Inside the nozzle of a fire monitor a baffle hangs on a central stem. Your part holds that stem in the stream and gets in the water's way as little as possible: 20 L/s pass it, on the way to an outlet of only about 530 mm².

Datum: our rear face z = 0, water flowing toward +z.
- Nozzle seat: radius 28 from z = 0 to 14, with a shoulder there down to the bore of radius 24. The next tube closes the seat from behind, also with a bore of radius 24.
- Stem: M10, with a shoulder that draws against our front face.
- At 1.6 MPa the water pulls the stem forward with at most 2.9 kN.
- An M5 screw through the nozzle wall at 120 degrees, z = 7, ends at radius 25. It must stop us from turning when the baffle is unscrewed.

Wet in use, and damp for years between. 300 a year.

Years of damp and an M10 thread under load point to 304. The disc is turned to radius 27.85 and 14 mm thick, so it fills the seat between shoulder and tube, and the pull goes straight into the shoulder. Three windows are then milled through it.

That leaves a hub of radius 10 and three spokes 6 mm wide. They are thin across the flow and deep along it. Each carries 2,900 / 3 = 967 N over 14 mm: 967 × 14 / (6 × 14² / 6) = 69 MPa, even taken as a plain cantilever, where 304 yields at about 200.

About 1,200 mm² stay open, more than twice the outlet, so the nozzle and not the spider sets the flow. The windows' corners have a radius of 3.5 mm, which suits a 7 mm cutter or smaller.

One spoke points to 120 degrees. A 5.2 mm hole, 4 deep in its end, takes the locking screw.

The model, in build123d:

```python
"""Spider."""

from build123d import *

def radial(r, angle, z):
    return Rot(0, 0, angle) * Pos(r, 0, z) * Rot(0, 90, 0)


WATER_R = 24
SPIDER_R = 28
SPIDER_THICK = 14
SPIDER_HUB_R, SPOKE, SPOKE_FILLET = 10, 6, 3.5
SPIDER = [(0, 0), (SPIDER_R - 0.15, 0, -0.5), (SPIDER_R - 0.15, SPIDER_THICK, -0.5), (0, SPIDER_THICK)]
SPIDER_KEY_ANGLE = 120
SPIDER_KEY = (5.2, 4)
TOP_DOWN = (Align.CENTER, Align.CENTER, Align.MAX)


def outline(corners, plane=Plane.XY):
    with BuildSketch(plane) as sketch:
        with BuildLine():
            Polyline(*[c[:2] for c in corners], close=True)
        make_face()
        for x, y, size in (c for c in corners if len(c) == 3):
            corner = sketch.vertices().sort_by_distance((x, y, 0))[0]
            fillet(corner, size) if size > 0 else chamfer(corner, -size)
    return sketch.sketch


def turned(corners, axis=Axis.Z, mode=Mode.ADD):
    revolve(outline(corners, Plane.XZ if axis == Axis.Z else Plane.XY), axis, mode=mode)


def holes(places, d, depth):
    with Locations(*places):
        Cylinder(d / 2, depth, align=TOP_DOWN, mode=Mode.SUBTRACT)


SPIDER_KEY_SEAT = radial(SPIDER_R, SPIDER_KEY_ANGLE, SPIDER_THICK / 2)


def spider_windows():
    with BuildSketch() as windows:
        Circle(WATER_R)
        Circle(SPIDER_HUB_R, mode=Mode.SUBTRACT)
        with PolarLocations(0, 3):
            Rectangle(SPIDER_R, SPOKE, align=(Align.MIN, Align.CENTER), mode=Mode.SUBTRACT)
        fillet(windows.vertices(), SPOKE_FILLET)
    return windows.sketch


with BuildPart() as part:
    turned(SPIDER)
    extrude(spider_windows(), SPIDER_THICK, (0, 0, 1), mode=Mode.SUBTRACT)
    holes([Pos(0, 0, SPIDER_THICK)], 10, SPIDER_THICK)
    holes([SPIDER_KEY_SEAT], *SPIDER_KEY)

result = part.part
```
